- Holds the ball bearing that takes a robot head's weight and side thrust off its tilt servo.
- Datum: the tilt axis and the outer face of a yoke's cheek; sizes outward and downward from these.
- Bearing 6804, 20 x 32 x 7 mm, starting at the cheek's face; inner ring 23.8 mm across. A 23 mm trunnion flange turns just outside it.
- The cheek ends 13 mm below the axis. It has M4 threads at ±8 fore and aft, 42 below, and 4 mm dowels 24 and 50 below.
- Four servo screws, heads 4.5 mm across, at ±10, 19 and 31 below, are tightened after this piece is on.
- Room: the head's moving frame at 12 mm out; a guard at 71 mm radius, whose rail rises to 63 mm below the axis.
- Load: 165 N across the axis, 50 N along it.
- One per robot, 60 a year.

Bearing seat and dowel holes must agree closely, so they are cut in one set-up from the yoke's side, in aluminium 6061. The piece is then faced to 10 mm, which leaves 2 mm to the moving frame.

The seat is 7 mm deep and grips the outer ring. A 3 mm lip with a 28.5 mm bore stops that ring outward and clears the inner ring and the trunnion. Inward, the cheek's upper edge overlaps the bearing and shuts it in.

The outline is 42 mm wide, which leaves 5 mm round the seat. It reaches 56 mm below the axis, past the lower dowel and inside the guard.

Two M4 screws clamp it. If they slipped, the dowels, 26 mm apart, would see up to 165/2 + 165 x 37/26 = 320 N, or 25 MPa in shear. But in plain 4.1 mm holes the bearing could first shift by 0.05 + 24 x 0.1/26 = 0.14 mm either way and load the servo. So the upper hole is reamed to 4.02 to 4.03 mm, and the lower one is an upright slot of that width, 4.5 mm long, which leaves 0.015 + 24 x 0.03/26 = 0.04 mm. Four 5.5 mm holes let the servo screws be tightened once the horn has found its line.

The model, in build123d:

```python
"""Tilt bracket. Holds the bearing that takes the head's weight and thrust off the servo; the yoke's cheek, on z = 0, shuts the bearing in."""

from build123d import *

CLEAR = {2.5: 2.9, 3: 3.4, 4: 4.5, 5: 5.5, 6: 6.6, 8: 9, 12: 13}
LEAD_IN = 0.5
GRIP_FIT = 0.02  # bearing seat N7
TILT_DOWEL_SLOT = (4.5, 4.025)  # length, width of the lower one; the upper hole is as wide, and both are held to 4.02 to 4.03
SERVO_HOLES = [(x, z) for x in (-10, 10) for z in (-19, -31)]
TILT_BEARING = (20, 32, 7)
TILT_LIP = 28.5
TILT_BRACKET = (42, 56, 10)
TILT_SCREWS = [(x, -42) for x in (-8, 8)]
TILT_DOWELS = (-24, -50)
SERVO_ACCESS_D = 5.5
FLIP = Rot(180, 0, 0)
DOWN = (Align.CENTER, Align.CENTER, Align.MAX)
TILT_TAPS, TILT_PINS = [Pos(*at) for at in TILT_SCREWS], [Pos(0, z) for z in TILT_DOWELS]


def holes(places, d, depth=None):
    """Holes from each place down its z axis; without a depth, through the piece."""
    with Locations(*places):
        if depth:
            Cylinder(d / 2, depth, align=DOWN, mode=Mode.SUBTRACT)
        else:
            Hole(d / 2)


def tilt_bracket_outline():
    width, foot, _ = TILT_BRACKET
    with BuildSketch() as outline:
        Rectangle(width, foot, align=(Align.CENTER, Align.MAX))
        fillet(outline.vertices().group_by(Axis.Y)[0], 6)
        Circle(width / 2)
    return outline.sketch


with BuildPart() as bracket:
    extrude(tilt_bracket_outline(), TILT_BRACKET[2])
    holes([Location()], TILT_LIP)
    holes([FLIP], TILT_BEARING[1] - GRIP_FIT, TILT_BEARING[2])
    chamfer(bracket.faces().sort_by(Axis.Z)[0].inner_wires().edges(), LEAD_IN)
    holes(TILT_TAPS, CLEAR[4])
    holes(TILT_PINS[:1], TILT_DOWEL_SLOT[1])
    with BuildSketch():
        with Locations(TILT_PINS[1]):
            SlotOverall(*TILT_DOWEL_SLOT, rotation=90)
    extrude(amount=TILT_BRACKET[2], mode=Mode.SUBTRACT)
    holes([Pos(*at) for at in SERVO_HOLES], SERVO_ACCESS_D)

result = bracket.part
```
